This part closes the underside of a small vertical motor, holds its lower bearing and centres the pump below. The motor must also run unmounted, on the bench.

Heights are from the top of the 2.5 mm cover plate under it, distances from the shaft axis.

- Motor housing: foot 3 mm up, 74 mm square, with a 66 mm register 4 mm deep. M4 threads on a 60 mm square, M3 threads 36.5 mm out at -60 and 120 degrees.
- Plate: 48.5 mm opening.
- Pump column under the plate: 47.5 mm register, 3.5 mm deep. Its M4 screws come up into the housing.
- Bearing 626, 19 x 6 mm, top face 7 mm up. A wave washer, 1 mm high, pushes its outer ring up with 25 N.
- Shaft: 6 mm, down to the pump, 1,350 rpm.
- Windings begin 12 mm up.

Oil mist below. 4,000 a year.

Bearing, housing and pump have to share one axis, so I put all three seats on one part. It is die cast in A380 aluminium and painted black. Its registers and bearing seat are machined after that, because paint would take up their play.

A 74 mm square flange, 3 mm thick, fills the space between plate and housing. Above it a ring of 65.95 mm enters the housing's register. Below it a ring of 47.45 mm passes through the plate and 3 mm into the pump column. Each has 0.05 mm of play.

The bearing sits in a 19 mm bore, 7 mm deep: 6 for the bearing and 1 for the wave washer. A 2 mm floor carries the washer, and its 15 mm hole lets the shaft through. The hole also lets the oil mist up to the bearing, and an open 626 would pass it on to the windings. I therefore chose the sealed 626-2RS, which has the same size. Its rubbing seals stand well over 1,350 rpm.

Four 4.5 mm holes pass the mounting screws. Two M3 screws shut the motor by itself for the bench run. Their heads are countersunk, because the flange must lie flat on the plate.

The part in FreeCAD (millimetres):

```python
"""End shield."""

import math
import FreeCAD as App
import Part
from FreeCAD import Vector

DRAFT, CORNER_R = 1, 0.8  # of moulded and die-cast pieces
M3_CLEAR = 3.4
M4_CLEAR = 4.5
PLATE_T = 2.5
MOTOR_SQ, MOTOR_SQ_R, MOTOR_SCREW_PITCH = 74, 8, 60
SHIELD_T = 3
LUG_WAYS = (-60, 120, -120, 60)
SHIELD_PCD = 73
SINK_D = 7
HOUSING_REGISTER, COLUMN_REGISTER, SPIGOT_H, SPIGOT_PLAY = 66, 47.5, 3, 0.05
BEARING_D, BEARING_W, BEARING_Z, WAVE_H, HUB_D, HUB_HOLE = 19, 6, (1, 60), 1, 25, 15  # 626 bearings; the lower one is a sealed 626-2RS


def turned(*points):
    """A solid of revolution about z from (radius, height) corners."""
    corners = [Vector(r, 0, z) for r, z in points]
    profile = Part.Face(Part.makePolygon(corners + corners[:1]))
    return profile.revolve(Vector(0, 0, 0), Vector(0, 0, 1), 360)


def rounded(length, width, radius, z):
    """The outline of a rounded rectangle at height z."""
    x, y = length / 2 - radius, width / 2 - radius
    centres = [(x, y), (-x, y), (-x, -y), (x, -y)]
    arcs = [Part.makeCircle(radius, Vector(cx, cy, z), Vector(0, 0, 1), 90 * i, 90 * (i + 1))
            for i, (cx, cy) in enumerate(centres)]
    edges = []
    for i, arc in enumerate(arcs):
        following = arcs[(i + 1) % 4]
        edges += [arc, Part.makeLine(arc.valueAt(arc.LastParameter), following.valueAt(following.FirstParameter))]
    return Part.Wire(edges)


def drafted(length, width, radius, z, height):
    """A rounded block that narrows by the draft from z over the signed height."""
    inset = abs(height) * math.tan(math.radians(DRAFT))
    start = rounded(length, width, radius, z)
    end = rounded(length - 2 * inset, width - 2 * inset, radius - inset, z + height)
    return Part.makeLoft([start, end], True, True)


def toward(angle, length):
    return Vector(length * math.cos(math.radians(angle)), length * math.sin(math.radians(angle)), 0)


def square(pitch, x=0, y=0):
    return [Vector(x + a * pitch / 2, y + b * pitch / 2, 0) for a in (-1, 1) for b in (-1, 1)]


def motor_flange(z, height):
    return drafted(MOTOR_SQ, MOTOR_SQ, MOTOR_SQ_R, z, height)


SHIELD_SCREWS = [toward(way, SHIELD_PCD / 2) for way in LUG_WAYS[:2]]
UPPER_SPIGOT, LOWER_SPIGOT = HOUSING_REGISTER - SPIGOT_PLAY, COLUMN_REGISTER - SPIGOT_PLAY
SHIELD_TOP, SHIELD_FOOT = SHIELD_T + SPIGOT_H, -PLATE_T - SPIGOT_H
SHIELD_SEAT, SHIELD_HUB = BEARING_Z[0] - WAVE_H, BEARING_Z[0] + BEARING_W

# Both registers and the bearing seat are machined after painting
upper, lower, hub, hole = UPPER_SPIGOT / 2, LOWER_SPIGOT / 2, HUB_D / 2, HUB_HOLE / 2
shield = motor_flange(0, SHIELD_T).multiFuse([
    turned((upper - 3, SHIELD_T), (upper, SHIELD_T), (upper, SHIELD_TOP - 0.5), (upper - 0.5, SHIELD_TOP), (upper - 2.7, SHIELD_TOP)),
    turned((lower - 3, 0), (lower, 0), (lower, SHIELD_FOOT + 0.5), (lower - 0.5, SHIELD_FOOT), (lower - 2.6, SHIELD_FOOT)),
    turned((hole, -2), (hub - 1, -2), (hub + 0.3, 0), (hub + 0.3, SHIELD_T), (hub, SHIELD_HUB), (BEARING_D / 2, SHIELD_HUB),
           (BEARING_D / 2, SHIELD_SEAT), (hole + 0.1, SHIELD_SEAT)),
])
shield = shield.cut(Part.makeCylinder(BEARING_D / 2, SHIELD_HUB)).removeSplitter()
roots = [e for e in shield.Edges if isinstance(e.Curve, Part.Circle)
         and any(math.isclose(e.Curve.Radius, r, abs_tol=1e-6) for r in (upper - 3, lower - 3, hub + 0.3))]
shield = shield.makeFillet(CORNER_R, roots)

cutters = [Part.makeCylinder(M4_CLEAR / 2, SHIELD_T, p) for p in square(MOTOR_SCREW_PITCH)]
for p in SHIELD_SCREWS:
    cutters.append(Part.makeCylinder(M3_CLEAR / 2, SHIELD_T, p))
    cutters.append(Part.makeCone(SINK_D / 2, M3_CLEAR / 2, (SINK_D - M3_CLEAR) / 2, p))
for cutter in cutters:
    shield = shield.cut(cutter)

result = shield.removeSplitter()
Part.show(result)
```
